Sensors in a milling head must tell whether the spindle holds a tool. They watch this part, which sits on the tail of the drawbar and moves with it: 0 mm when empty, 3.5 mm forward when clamped, 8 mm forward when released.

Positions count from the axis of a 15 mm cross hole in the bar:

- Fit the bar's 27.97 mm tail. A 15.03 mm pin pressed through the cross hole must alone set the position; the bar's own shoulder lies 17.4 mm ahead.
- Go on after the spindle's end ring, whose rear face is 27 mm ahead when empty. Never touch that ring.
- Leave the bar's end, 34.5 mm behind, free for the release piston.
- Turn at 10,000 rpm, and offer places for small balancing screws.
- Pass through a 90 mm bore.
- 300 a year.

The sensors need an edge to read and the pin needs depth to grip, so I give the collar a flange and a hub. It is turned from 42CrMo4 tube, then drilled, and its pin hole is reamed to 15 mm for the press fit.

The 64 mm flange stands 9 mm above the 46 mm hub, a clear step for the sensors. Its front face is 17 mm ahead of the pin's axis. That leaves 0.4 mm to the bar's shoulder, so the pin alone places the collar, and 27 − 17 − 8 = 2 mm to the end ring at full release.

The hub gives the pin 9 mm of wall on each side of the 28 mm bore. It ends in a short cone 11.8 mm behind the pin's axis, well short of the bar's end.

Eight M4 holes round the rim take balancing screws. The flange is 8 mm thick, so the M4 threads keep 2 mm of steel on either side.

The model, in CadQuery:

```python
"""Collar. z = 0 is the flange's front face and Z runs rearward; the pin's axis, from which positions count, is at z = 17."""

from math import radians, tan
import cadquery as cq

PITCH = {4: 0.7}  # of the tapped holes
EDGE = 0.5

COLLAR_BORE = 28
COLLAR_D = 64
COLLAR_T = 8
COLLAR_HUB_D = 46
COLLAR_L = 28
PIN_HOLE = 15
PIN_Z = 17
BLEND_D, BLEND_L = COLLAR_BORE + 0.6, 0.8  # the hub runs up into the tail
BORE_EDGE = 0.3


def tapped(size, thread_depth, depth, point=118):
    """A tapped hole along X, with its mouth at the origin and its point toward -X."""
    drill_r = (size - PITCH[size]) / 2
    sink_r = (size + PITCH[size]) / 2
    point_length = drill_r * tan(radians(90 - point / 2))
    return (
        cq.Workplane("XZ")
        .polyline([
            (-depth - point_length, 0),
            (-depth, drill_r),
            (-thread_depth, drill_r),
            (-thread_depth, size / 2),
            (size / 2 - sink_r, size / 2),
            (0, sink_r),
            (1, sink_r),
            (1, 0),
        ])
        .close()
        .revolve(360, (0, 0), (1, 0))
    )


collar = (
    cq.Workplane("XZ")
    .polyline([
        (COLLAR_BORE / 2 + BORE_EDGE, 0),
        (COLLAR_D / 2 - EDGE, 0),
        (COLLAR_D / 2, EDGE),
        (COLLAR_D / 2, COLLAR_T - EDGE),
        (COLLAR_D / 2 - EDGE, COLLAR_T),
        (COLLAR_HUB_D / 2, COLLAR_T),
        (COLLAR_HUB_D / 2, COLLAR_L - EDGE),
        (COLLAR_HUB_D / 2 - EDGE, COLLAR_L),
        (BLEND_D / 2 + BLEND_L, COLLAR_L),
        (BLEND_D / 2, COLLAR_L + BLEND_L),
        (COLLAR_BORE / 2, COLLAR_L + BLEND_L),
        (COLLAR_BORE / 2, BORE_EDGE),
    ])
    .close()
    .revolve(360, (0, 0), (0, 1))
)

tap = tapped(4, 8, 11).translate((COLLAR_D / 2, 0, COLLAR_T / 2))
for i in range(8):
    collar = collar.cut(tap.rotate((0, 0, 0), (0, 0, 1), 360 * i / 8))

pin_hole = (
    cq.Workplane("YZ", origin=(-COLLAR_HUB_D / 2 - 1, 0, PIN_Z))
    .circle(PIN_HOLE / 2)
    .extrude(COLLAR_HUB_D + 2)
)
collar = collar.cut(pin_hole)

result = collar
```
